People rest a hand on the front cover of a bench instrument while they load it. Two of these parts, one at each front corner, pass that load to the base plate. Distances run inward from the cover's inner face; heights are above the bench.

- A tab on the cover, 5 mm thick, hangs below its edge. An M5 × 16 screw comes through it from the front, at height 12.
- The base plate is 8 mm thick with its underside at height 26. Its edge crosses obliquely, between 27 and 33 mm in.
- Two M4 × 16 screws come down through the plate at 48 and 64 mm.
- A hand at one corner puts up to 100 N on one part, downward at the tab.
- Nothing may touch the bench.
- Volume: 240 a year.

The cover's screw lies 14 mm lower than the base plate, so the part has to step down as it reaches forward. I mill it from 6061-T6 as one profile 10 mm wide, and anodise it. Being symmetrical, it fits both corners.

The land under the base plate runs from 38 to 72 mm, wholly behind the plate's slanting edge. From there the top slopes down to a nose 10 mm high, at heights 7 to 17, which leaves 7 mm above the bench. The nose ends 5 mm in, flat against the tab.

At the end of the nose, 26 mm in, 100 N gives 100 × 26/(10 × 10²/6) = 16 MPa, so stiffness and room for threads set the size. The M5 thread is 12 mm deep for the 11 mm of screw past the tab. The M4 threads are 9 mm deep for 8 mm. All are blind, so the underside stays closed.

CAD program (OpenSCAD, mm):

```openscad
// Apron stay.

$fn = 96;

STAY_Z = 12;
STAY_T = 10;
STAY_SCREWS = [-48, -64];
TAB_T = 5;
BASE_Z = 26;
PITCH = [[2, 0.4], [2.5, 0.45], [3, 0.5], [4, 0.7], [5, 0.8], [6, 1.0], [8, 1.25]];  // ISO metric, coarse
eps = 0.01;

function unit(v) = v / norm(v);
function xy(c) = [c[0], c[1]];

// The points of an arc of radius r that rounds corner c between its neighbours p and n.
function rounded(p, c, n, r) =
    let (
        a = unit(p - c),
        b = unit(n - c),
        half = acos(a * b) / 2,
        centre = c + unit(a + b) * r / sin(half),
        start = c + a * r / tan(half) - centre,
        from = atan2(start[1], start[0]),
        sweep = (cross(a, b) < 0 ? 1 : -1) * (180 - 2 * half),
        steps = max(4, ceil(abs(sweep) * $fn / 360))
    )
    [for (i = [0:steps])
        let (angle = from + sweep * i / steps)
        centre + r * [cos(angle), sin(angle)]];

// A polygon through corners [u, v], or [u, v, radius] where one is rounded.
module outline(corners) {
    count = len(corners);
    polygon([
        for (i = [0:count - 1])
            let (c = corners[i])
            each len(c) == 3
                ? rounded(xy(corners[(i + count - 1) % count]), xy(c),
                          xy(corners[(i + 1) % count]), c[2])
                : [c]
    ]);
}

// A thread along +z at its major diameter; it is drilled three pitches deeper.
module tapped(d, depth) {
    pitch = lookup(d, PITCH);
    translate([0, 0, -eps])
        cylinder(d = d, h = depth + eps);
    cylinder(d = d - pitch, h = depth + 3 * pitch);
}

module stay() {
    difference() {
        rotate([90, 0, 0])
            linear_extrude(height = STAY_T, center = true)
                outline([
                    [-TAB_T, STAY_Z - 5],
                    [-TAB_T, STAY_Z + 5],
                    [-26, STAY_Z + 5, 5],
                    [-38, BASE_Z],
                    [-72, BASE_Z],
                    [-72, STAY_Z, 3],
                    [-40, STAY_Z - 5, 20]
                ]);

        translate([-TAB_T, 0, STAY_Z])
            rotate([0, -90, 0])
                tapped(5, 12);

        for (x = STAY_SCREWS)
            translate([x, 0, BASE_Z])
                rotate([180, 0, 0])
                    tapped(4, 9);
    }
}

stay();
```
